Under each wing of a survey drone a 25 mm carbon boom carries two lift rotors, and this block is the fixed upper half of its rear clamp, loaded with up to 129 N upward in hover and 100 N when a leg below it lands. Seen along the boom, with the boom's axis as datum, it sits between two plywood ribs whose faces are 22 mm to each side, each with a 3.2 mm hole for a pin 25 above the axis; the wing's upper skin lies about 36 above in the middle, and slopes down to 33 at the block's inner rear corner. A loose lower half comes up from below with two M4 screws 35 apart, and boom, screws and the joint between the halves are all rolled 5° outward, while the ribs stand upright. The yearly need is 400, for outdoor use.

The block has to turn an upright pair of ribs into a seat rolled by 5°, with threads that last through many removals of the boom. I mill it from 6061-T6. Apart from the holes, its shape lies in one profile, 11 mm long, so a cutter can follow it in one clamping, and the rolled face costs nothing extra.

It is 44 mm wide and bonds to both ribs, and it rises 32 mm above the axis, just short of the skin. One pin a side, pressed into a 2.98 mm hole, backs the glue: 65 N on 7.1 mm² is 9 MPa.

A window 36 x 12 mm saves weight above the bore. It leaves 4 mm side walls for the pins, 3 mm on top and 4.5 mm over the tube. That bridge sees about 129 x 36 / 8 / 37 = 16 MPa.

The M4 threads are 9 mm deep, with 3 mm of metal between thread and bore.

The model, in CadQuery:

```python
"""Rear saddle."""

import math

import cadquery as cq

SIDES = (1, -1)
BOOM_D = 25
BOOM_ROLL = 5
SADDLE_HALF, SADDLE_LONG, SADDLE_TOPS, SADDLE_PINS, CLAMP_SCREW_X = 22, 11, (56, 32), ((38, 47), (25,)), 17.5
ROLL = math.radians(BOOM_ROLL)
ROLLED = cq.Plane(
    origin=(0, 0, 0),
    xDir=(math.cos(ROLL), 0, -math.sin(ROLL)),
    normal=(math.sin(ROLL), 0, math.cos(ROLL)),
)
SADDLE_THREAD = 9
TAP_ROOM = 2.5
SADDLE_WALL = 4
SADDLE_WINDOW = 17
DOWEL_HOLE = 2.98


def saddle_block(end):
    top = SADDLE_TOPS[end]
    drop = SADDLE_HALF * math.tan(ROLL)
    boom = cq.Workplane("XZ").circle(BOOM_D / 2).extrude(SADDLE_LONG, both=True)
    window = (
        cq.Workplane("XZ")
        .center(0, (SADDLE_WINDOW + top - 3) / 2)
        .rect(2 * (SADDLE_HALF - SADDLE_WALL), top - SADDLE_WINDOW - 3)
        .extrude(SADDLE_LONG, both=True)
        .edges("|Y")
        .fillet(3.5)
    )
    return (
        cq.Workplane("XZ")
        .polyline([(-SADDLE_HALF, drop), (SADDLE_HALF, -drop), (SADDLE_HALF, top), (-SADDLE_HALF, top)])
        .close()
        .extrude(SADDLE_LONG / 2, both=True)
        .cut(boom)
        .cut(window)
    )


end = 1

block = saddle_block(end)
for d, deep in ((4, SADDLE_THREAD), (3.3, SADDLE_THREAD + TAP_ROOM)):  # M4
    block = block.cut(
        cq.Workplane(ROLLED)
        .pushPoints([(side * CLAMP_SCREW_X, 0) for side in SIDES])
        .circle(d / 2)
        .extrude(deep)
    )
block = block.cut(
    cq.Workplane("YZ")
    .pushPoints([(0, z) for z in SADDLE_PINS[end]])
    .circle(DOWEL_HOLE / 2)
    .extrude(SADDLE_HALF + 1, both=True)
)
if end == 0:
    # only in the front clamp's block (end 0), whose pin sets the boom's roll and place
    block = block.cut(cq.Workplane(ROLLED).circle(DOWEL_HOLE / 2).extrude(22))

result = block
```
